When a welding robot's wrist is set to zero, the fitter needs a mark on the wrist to line up with a 3 mm groove in the forearm's beam beside it. The mark sits on a milled flat of the wrist, 12 mm wide and only 8 mm high, with two M3 threads 8 mm apart, one above and one below the groove's line. The flat reaches from about that line to 7.5 mm above it. Below it the wrist's side falls back, by 0.5 mm at the lower thread and by 1 mm at 8 mm under the line. From the line through these threads it is 8 mm to the face of the beam, which the mark must pass without touching as the wrist turns. It carries no load, but has to stay readable for years in spatter and grease. One goes on each robot, 300 a year.

Paint or a scribed line would vanish under spatter, so the mark is a small plate of 2 mm stainless steel, laser-cut and tumbled. Nothing on it needs a coating.

The plate is 12 x 16 mm. Its edge stands 7 mm from the screws' line, which leaves 1 mm to the beam: near enough to read across, and clear when the wrist turns. A square notch 3 mm wide and 3 mm deep faces the groove. Both are equally wide, so the eye compares two pairs of edges. The notch's corners stay sharp, while the outer corners are rounded by 1 mm.

The two 3.4 mm holes leave 0.2 mm of shift each way. The fitter can line the notch up with the groove before he tightens the screws.

A flat only 8 mm high would back just the upper half of the plate, and the lower screw would pull it into a 0.5 mm gap and tilt or bend it. The wrist's designer is therefore asked to set the flat 1 mm deeper, threads and all, so that it backs the plate's full 16 mm. The plate is drawn for that deeper flat and should not be screwed to the shallower one.

CAD program (FreeCAD, mm):

```python
"""J5 index. Its notch meets the groove on the right beam when the wrist is straight."""

import FreeCAD as App
import Part
from FreeCAD import Vector

CLEAR = {2.5: 2.9, 3: 3.4, 4: 4.5, 5: 5.5, 6: 6.6, 8: 9, 10: 11, 12: 13.5}


def grid(us, vs):
    return [(u, v) for u in us for v in vs]


def outline(points, radius, thickness):
    """A plate within corner points (u, v) or (u, v, radius), its upright edges rounded."""
    corners = [Vector(p[0], p[1], 0) for p in points]
    plate = Part.Face(Part.makePolygon(corners + corners[:1])).extrude(Vector(0, 0, thickness))
    radii = [p[2] if len(p) > 2 else radius for p in points]
    for r in sorted(set(radii) - {0}):
        middles = [c + Vector(0, 0, thickness / 2) for c, own in zip(corners, radii) if own == r]
        edges = [e for e in plate.Edges if any(e.CenterOfMass.distanceToPoint(m) < 1e-4 for m in middles)]
        plate = plate.makeFillet(r, edges)
    return plate


INDEX_HOLES = grid([0], (-4, 4))
INDEX_SHEET = 2
points = [(-7, -8), (5, -8), (5, 8), (-7, 8), (-7, 1.5, 0), (-4, 1.5, 0), (-4, -1.5, 0), (-7, -1.5, 0)]
radius = 1
thickness = INDEX_SHEET
holes = [(CLEAR[3], INDEX_HOLES)]

part = outline(points, radius, thickness)
for d, at in holes:
    for u, v in at:
        part = part.cut(Part.makeCylinder(d / 2, thickness + 2, Vector(u, v, -1)))

result = part
Part.show(result)
```
